One block joins a tilting pivot, an air cylinder and the rail that guides a syringe. Datum: the pivot's axis. "Ahead" is toward the needle, "up" toward the syringe, "left" and "right" are as seen from the needle; mm.

- Pivot: 12 mm spigot, 24 long, entering from the left, with a flat to the rear at mid-length.
- Rail carriage: 20 x 39.9, centred 27 ahead, its mounting face 12 up. M3 threads 15 across, 16 along. It must lie parallel to the cylinder.
- Cylinder: axis 26 down, shoulder 2 ahead, cap 20 across; M16 nose 17 long with a nut 6 thick.
- Stop: a 4 mm pin on the moving plate, 13 left of centre, reaches down to 17 up. Its front edge starts level with the pivot and must be caught after 25.5. The plate is 22 up.
- A moving bracket comes back to 39 ahead.

The cylinder pushes 52 N, 104 if its regulator fails. 60 a year.

Rail and cylinder must lie parallel, so I mill the block in one piece from 6061-T6 rather than stack up brackets. It is anodised.

A tongue 9.5 mm thick runs forward under the rail's carriage and ends 38.5 mm ahead, just short of the moving bracket. Four M3 screws come up through it. A shoulder 2 mm high along its left edge sets the carriage parallel while they are tightened.

The cylinder's nose passes through a lug 8 mm thick with a 16.2 mm hole, which leaves 3 mm of thread beyond the nut. At the lug's root, 14 mm from the cylinder's axis, 104 N gives under 6 MPa.

The stop is a small post at the left, its face 25.5 mm ahead and its top 21 up. It overlaps the pin by 4 mm and clears the moving plate by 1.

The pivot's bore is blind, with an M5 set screw from the rear onto the flat. The rear body reaches 28 mm to the right and closes the bore's end.

The model, in FreeCAD:

```python
"""Pivot block."""

import FreeCAD as App
import Part
from FreeCAD import Vector

CLEAR = {3: 3.4, 4: 4.5, 5: 5.5, 6: 6.6, 8: 9.0}
LEAD = 0.4  # lead-in of bores
STROKE = 25
PIVOT_S = 150
PIVOT_N = -54
PIVOT_SPIGOT = 12
BLOCK_W, BLOCK_FACE, BLOCK_TOP, BLOCK_TONGUE, BLOCK_LUG, BLOCK_R = 24, 12, 14, (-38.5, 2.5), (-10, -2, -38), 3.5  # from the pivot
BLOCK_CHEEK, BLOCK_ROUND = (28, -25), 10  # the block's rear reaches so far to the right, and so far down the lug
GUIDE_EDGE = 2  # a shoulder that sets the carriage parallel to the cylinder
CYLINDER_N = -80
CYLINDER_NOSE = (16, 17)
GUIDE = (20, 39.9)
GUIDE_HOLES = (15, 16)
STOP_PIN = (4, 12)
STOP_PIN_S = 152
STOP_LUG = (6, 9)
OVERRUN = 0.5
BRACKET_S = 107
BRACKET_T = 8
GUIDE_S = BRACKET_S + BRACKET_T / 2 + 12
STOP_PIN_X, STOP_LUG_S = -(GUIDE[0] + STOP_LUG[0]) / 2, STOP_PIN_S - STOP_PIN[0] / 2 - STROKE - OVERRUN
NX = Vector(-1, 0, 0)
PY = Vector(0, 1, 0)
PZ = Vector(0, 0, 1)


def grid(w, h, at=(0, 0)):
    return [(at[0] + i * w / 2, at[1] + j * h / 2) for i in (-1, 1) for j in (-1, 1)]


def pair(span, at=0):
    return [at - span / 2, at + span / 2]


def block(x, y, z):
    return Part.makeBox(abs(x[1] - x[0]), abs(y[1] - y[0]), abs(z[1] - z[0]), Vector(min(x), min(y), min(z)))


def edges_along_x(shape, *places):
    """The edges parallel to x that pass through the given (y, z) places."""
    return [e for e in shape.Edges if e.BoundBox.XLength > 1
            and (round(e.CenterOfMass.y, 1), round(e.CenterOfMass.z, 1)) in places]


def drill(shape, at, way, d, depth, lead=0):
    """Drill into a face that looks along way."""
    into = way * -1
    shape = shape.cut(Part.makeCylinder(d / 2, depth, at, into))
    if lead:
        shape = shape.cut(Part.makeCone(d / 2 + lead, d / 2, lead, at, into))
    return shape


def ream(shape, at, way, d, depth, lead=LEAD):
    """A blind reamed hole, with the drilled hole below it."""
    shape = drill(shape, at, way, d, depth, lead)
    return drill(shape, at, way, d - 0.2, depth + 0.8)


(tongue, floor), (lug0, lug1, lug_end), (cheek, cheek_end) = BLOCK_TONGUE, BLOCK_LUG, BLOCK_CHEEK
side = [(tongue, BLOCK_FACE), (tongue, floor), (lug0, floor), (lug0, lug_end), (lug1, lug_end), (lug1, -BLOCK_FACE), (BLOCK_TOP, -BLOCK_FACE), (BLOCK_TOP, BLOCK_FACE)]
outline = Part.makePolygon([Vector(-BLOCK_W / 2, y, z) for y, z in side + side[:1]])
body = Part.Face(outline).extrude(Vector(BLOCK_W / 2 + cheek, 0, 0))
body = body.makeFillet(BLOCK_R, edges_along_x(body, (lug0, floor), (lug1, -BLOCK_FACE)))
body = body.makeFillet(BLOCK_ROUND, edges_along_x(body, (BLOCK_TOP, -BLOCK_FACE), (BLOCK_TOP, BLOCK_FACE)))

body = body.cut(block((BLOCK_W / 2, cheek), (tongue, lug0), (lug_end, BLOCK_FACE)))
body = body.cut(block((BLOCK_W / 2, cheek), (lug0, lug1), (lug_end, cheek_end)))
body = body.fuse(block((-BLOCK_W / 2, -GUIDE[0] / 2), (tongue, lug0), (BLOCK_FACE, BLOCK_FACE + GUIDE_EDGE))).removeSplitter()
body = body.fuse(block(pair(STOP_LUG[0], STOP_PIN_X), (tongue, STOP_LUG_S - PIVOT_S), (floor, BLOCK_FACE + STOP_LUG[1]))).removeSplitter()  # the stop pin's lug

body = ream(body, Vector(-BLOCK_W / 2, 0, 0), NX, PIVOT_SPIGOT, BLOCK_W + 0.5)
for x, y in grid(*GUIDE_HOLES, (0, GUIDE_S - PIVOT_S)):
    body = drill(body, Vector(x, y, BLOCK_FACE), PZ, CLEAR[3], BLOCK_FACE - floor)
body = drill(body, Vector(0, BLOCK_TOP, 0), PY, 5, BLOCK_TOP)
body = drill(body, Vector(0, lug1, CYLINDER_N - PIVOT_N), PY, CYLINDER_NOSE[0] + 0.2, lug1 - lug0, LEAD)

result = body.removeSplitter()
Part.show(result)
```
